Patch cords run sideways across a cabinet panel, and this piece holds a bundle of them off its face. 12,000 are needed a year.

Datum: the bare front face at the piece's centre, x along the panel and the cords, y upright, z outward.

- Seat: 1.2 mm steel sheet. Powder adds 0.08 mm to every face and slot edge.
- Slots, x by y: two of 14.8 × 2.6 at y ±4.8; one of 2.4 × 3.2 at y +0.7; two of 3.5 × 4.5 with round ends at y ±11.5.
- Room: x ±12 at the face, y ±21.8, z from −10 to +60.
- Holds 16 cords of up to 6 mm, weighing up to 5 N toward −y.
- Cords go in and out from the front with their plugs connected, by hand, under 20 N, with no loose part.
- Cord tug: 10 N along x, anywhere on the piece.
- Short hand pull on the base: 50 N along +z.
- Goes on from the front without tools, one way round, and must not rattle.
- Indoors, 5 to 40 °C, dry air to 80% humidity.

Cords with plugs on need a loop that opens, and a loose gate is ruled out. Two springy arms do it: a hook over the top and a bow that ends beneath it, so an outward pull on a cord closes the loop. About 1,000 mm² inside holds sixteen cords loosely.

PA6 suits arms and latches that flex. The 10 N tug at the hook's tip gives 31 MPa in bending above its 5.4 mm root, and 35 MPa with twist, against a yield near 45 MPa when moist.

Two slanted legs with 0.8 mm barbs snap behind the sheet. The base stands on beaded heels at y ±16 and stays sprung by 0.26 mm on the coated sheet, which stops rattle. An off-centre tongue sets the way round, and two pegs take the tug's sideways force.

The mould parts in the plane of the loop and needs no slides, because the base and legs are profiles along x.

The 50 N pull has to be taken at the base. At the top of the loop it would overload the bow.

The part in FreeCAD (millimetres):

```python
"""Ring. Split ring on a hat-shaped base; the plate's face is z = 0, and the loop lies in the parting plane x = 0."""

import math
import FreeCAD as App
import Part
from FreeCAD import Vector

SHEET = 1.2
BASE_L, BASE_W, FOOT_H, SOLE_Z, EDGE_R = 42, 18, 4.5, 0.7, 0.5
BRIDGE_L, BRIDGE_H, BRIDGE_R, CORNER_R = 22, 6.5, 1.2, 0.6
WALL, FOOT_T, DRAFT = 2, 3, 0.5  # bridge and feet are hollow underneath
HEEL_Y, HEEL_W, BEAD_D = 16, 2.4, 2
PRELOAD = 0.1  # the heels are drawn so far into the bare sheet; with 0.08 of powder a face, the base is sprung 0.26
ARM_Y, ARM_Z, ROOT_D, ROOT_R, TIP_R = 18, 3.5, 5.4, 1.5, 1.4
HOOK = dict(side=1, lean=3, rise=30, radius=20.5, turn=106, knee_d=4.5, tip_d=3.7)
BOW = dict(side=-1, lean=0, rise=23, radius=19, turn=106, knee_d=4.6, tip_d=3.6)  # moulded 1.1 off the hook, and shut by the sprung base once fitted
ARC_SECTIONS = 13
LATCH_Y, LATCH_W, LATCH_T = 6, 14, 1.2
LATCH_SLANT, LATCH_KNEE = 25, 0.4  # the root lies further out than the barb, so that a pull does not curl it off its edge
LATCH_DEPTH, LATCH_LEAD = 4.5, 0.4
BARB, BARB_LAND, BARB_RAMP, BARB_SUNK = 0.8, 0.5, 25, 0.2
TONGUE_L, TONGUE_T, TONGUE_DEPTH, LEAD = 2.8, 1.6, 5.5, 0.6
TONGUE_Y = 0.7  # off centre: the ring goes in one way round only
PEG_Y, PEG_D, PEG_DEPTH = 11.5, 3, 3  # a peg under each foot keeps a sideways tug off the latches
RIB_L, RIB_R = 11.5, 0.4

ORIGIN, X, Y, Z = Vector(0, 0, 0), Vector(1, 0, 0), Vector(0, 1, 0), Vector(0, 0, 1)


def outline(points, x=0):
    """A closed polygon through (y, z) points in the parting plane, or at x beside it."""
    corners = [Vector(x, y, z) for y, z in points]
    return Part.makePolygon(corners + corners[:1])


def rounded_outline(points, radii):
    """A closed outline with square corners, each rounded to its own radius; 0 leaves it sharp."""
    corners = [Vector(0, y, z) for y, z in points]
    turns = []
    for i, corner in enumerate(corners):
        back = (corners[i - 1] - corner).normalize() * radii[i]
        ahead = (corners[(i + 1) % len(corners)] - corner).normalize() * radii[i]
        middle = corner + (back + ahead) * (1 - math.sqrt(0.5))
        turns.append((corner + back, middle, corner + ahead))
    edges = []
    for i, (start, middle, stop) in enumerate(turns):
        edges.append(Part.LineSegment(turns[i - 1][2], start).toShape())
        if radii[i] > 0:
            edges.append(Part.Arc(start, middle, stop).toShape())
    return Part.Wire(edges)


def drafted(wire, width):
    """A body of the given width about the parting plane, drafted towards both sides."""
    inset = width / 2 * math.tan(math.radians(DRAFT))
    end = wire.makeOffset2D(-inset, join=2).Wires[0]
    end.translate(Vector(width / 2, 0, 0))
    side = Part.makeLoft([wire, end], True, True)
    return side.fuse(side.mirror(ORIGIN, X))


def joint(shape, y, reach, z):
    """The edges of a shape at height z that lie within reach of y or of -y."""
    edges = []
    for edge in shape.Edges:
        points = [v.Point for v in edge.Vertexes] + [edge.CenterOfMass]
        if all(abs(abs(p.y) - y) < reach and abs(p.z - z) < 0.2 for p in points):
            edges.append(edge)
    return edges


def arm(side, lean, rise, radius, turn, knee_d, tip_d):
    """A round, tapered arm on the foot at y = side * ARM_Y."""
    stem = App.Placement(Vector(0, side * ARM_Y, ARM_Z), App.Rotation(X, side * lean))
    cone = Part.makeCone(ROOT_D / 2, knee_d / 2, rise)
    cone.Placement = stem
    sections = []
    for n in range(ARC_SECTIONS):
        t = n / (ARC_SECTIONS - 1)
        bend = App.Placement(Vector(0, -side * radius, rise), App.Rotation(X, side * turn * t))
        bend = bend * App.Placement(Vector(0, side * radius, 0), App.Rotation())
        circle = Part.Wire(Part.makeCircle((knee_d + (tip_d - knee_d) * t) / 2))
        circle.Placement = stem * bend
        sections.append(circle)
    rod = cone.fuse(Part.makeLoft(sections, True, False, False, 8))
    flats = [f for f in rod.Faces if isinstance(f.Surface, Part.Plane)]
    tip = max(flats, key=lambda f: f.CenterOfMass.z)
    return rod.makeFillet(TIP_R, tip.Edges)


root, catch, inner = BRIDGE_H - WALL / 2, -SHEET, LATCH_Y - LATCH_T
slant = math.tan(math.radians(LATCH_SLANT))
splay = (root - LATCH_KNEE) * slant
ramp = (BARB + BARB_SUNK) / math.tan(math.radians(BARB_RAMP))
groove = (HEEL_Y + HEEL_W / 2, BASE_L / 2 - WALL)

# Base
# Hollowed between the heels, and grooved under the arms
hollow, heel, end = BRIDGE_L / 2 - WALL, HEEL_Y - HEEL_W / 2, BASE_L / 2 + 2 * ROOT_R
half = [
    (hollow, BRIDGE_H - WALL), (hollow, FOOT_H - FOOT_T), (heel, FOOT_H - FOOT_T), (heel, SOLE_Z),
    (groove[0], SOLE_Z), (groove[0], FOOT_H - WALL), (groove[1], FOOT_H - WALL), (groove[1], SOLE_Z),
    (end, SOLE_Z), (end, FOOT_H), (BRIDGE_L / 2, FOOT_H), (BRIDGE_L / 2, BRIDGE_H),
]
radii = [CORNER_R if i in (0, 2, 5, 6, 10) else 0 for i in range(len(half))]
radii[-1] = BRIDGE_R
hat = rounded_outline(half + [(-y, z) for y, z in reversed(half)], radii + radii[::-1])
ring = drafted(hat, BASE_W)
# The two edges that the cords slide over; the rounding runs on down to the feet
ring = ring.makeFillet(
    EDGE_R,
    [
        e for e in ring.Edges
        if abs(e.CenterOfMass.x) > BASE_W / 2 - 0.01 and e.CenterOfMass.z > BRIDGE_H - 0.2
    ],
)

# Arms, blended into the feet
ring = ring.fuse(arm(**HOOK)).fuse(arm(**BOW))
ring = ring.makeFillet(ROOT_R, joint(ring, ARM_Y, 3, FOOT_H))

# Ends of the feet, cut back to the arms
ring = ring.common(
    drafted(
        outline([(-BASE_L / 2, 0), (BASE_L / 2, 0), (BASE_L / 2, 2 * BASE_L), (-BASE_L / 2, 2 * BASE_L)]),
        BASE_W,
    )
)

# Legs of the latches
leg = drafted(
    outline([
        (inner + splay, root), (inner, LATCH_KNEE), (inner, -LATCH_DEPTH), (LATCH_Y - LATCH_LEAD, -LATCH_DEPTH),
        (LATCH_Y, LATCH_LEAD - LATCH_DEPTH), (LATCH_Y, LATCH_KNEE), (LATCH_Y + splay, root),
    ]),
    LATCH_W,
)
ring = ring.fuse(leg).fuse(leg.mirror(ORIGIN, Y))
ring = ring.makeFillet(RIB_R, joint(ring, 7.3, 0.8, BRIDGE_H - WALL))

# A rib stiffens the bridge and stops it when it is pressed home; its tongue takes the weight of the cords
rib_foot = RIB_L / 2 - (root - SOLE_Z) * slant
tongue = (TONGUE_Y - TONGUE_L / 2, TONGUE_Y + TONGUE_L / 2)
rib = drafted(
    outline([
        (-RIB_L / 2, root), (-rib_foot, SOLE_Z), (tongue[0], SOLE_Z),
        (tongue[0], LEAD - TONGUE_DEPTH), (tongue[0] + LEAD, -TONGUE_DEPTH),
        (tongue[1] - LEAD, -TONGUE_DEPTH), (tongue[1], LEAD - TONGUE_DEPTH),
        (tongue[1], SOLE_Z), (rib_foot, SOLE_Z), (RIB_L / 2, root),
    ]),
    TONGUE_T,
)
ring = ring.fuse(rib)
ring = ring.makeFillet(RIB_R, joint(ring, 0, RIB_L / 2, BRIDGE_H - WALL))

# Pegs
for y in (PEG_Y, -PEG_Y):
    # Turned a quarter, so that the seam lies in the parting plane
    peg = Part.makeCylinder(PEG_D / 2, PEG_DEPTH + FOOT_H - WALL, Vector(y, 0, -PEG_DEPTH))
    peg = peg.makeChamfer(LEAD, [min(peg.Edges, key=lambda e: e.CenterOfMass.z)])
    peg.rotate(ORIGIN, Z, 90)
    ring = ring.fuse(peg)
ring = ring.makeFillet(RIB_R, joint(ring, PEG_Y, 2, FOOT_H - FOOT_T))

# The barbs and the beads of the heels grip the sheet; without draft they bear along their whole length
barb = Part.Face(
    outline(
        [
            (LATCH_Y - BARB_SUNK, catch), (LATCH_Y - BARB_SUNK, catch - BARB_LAND - ramp),
            (LATCH_Y + BARB, catch - BARB_LAND), (LATCH_Y + BARB, catch),
        ],
        -LATCH_W / 2,
    )
).extrude(Vector(LATCH_W, 0, 0))
beads = [
    Part.makeCylinder(BEAD_D / 2, BASE_W, Vector(-BASE_W / 2, y, BEAD_D / 2 - PRELOAD), X)
    for y in (-HEEL_Y, HEEL_Y)
]
ring = ring.multiFuse([barb, barb.mirror(ORIGIN, Y)] + beads).removeSplitter()

result = ring
Part.show(result)
```
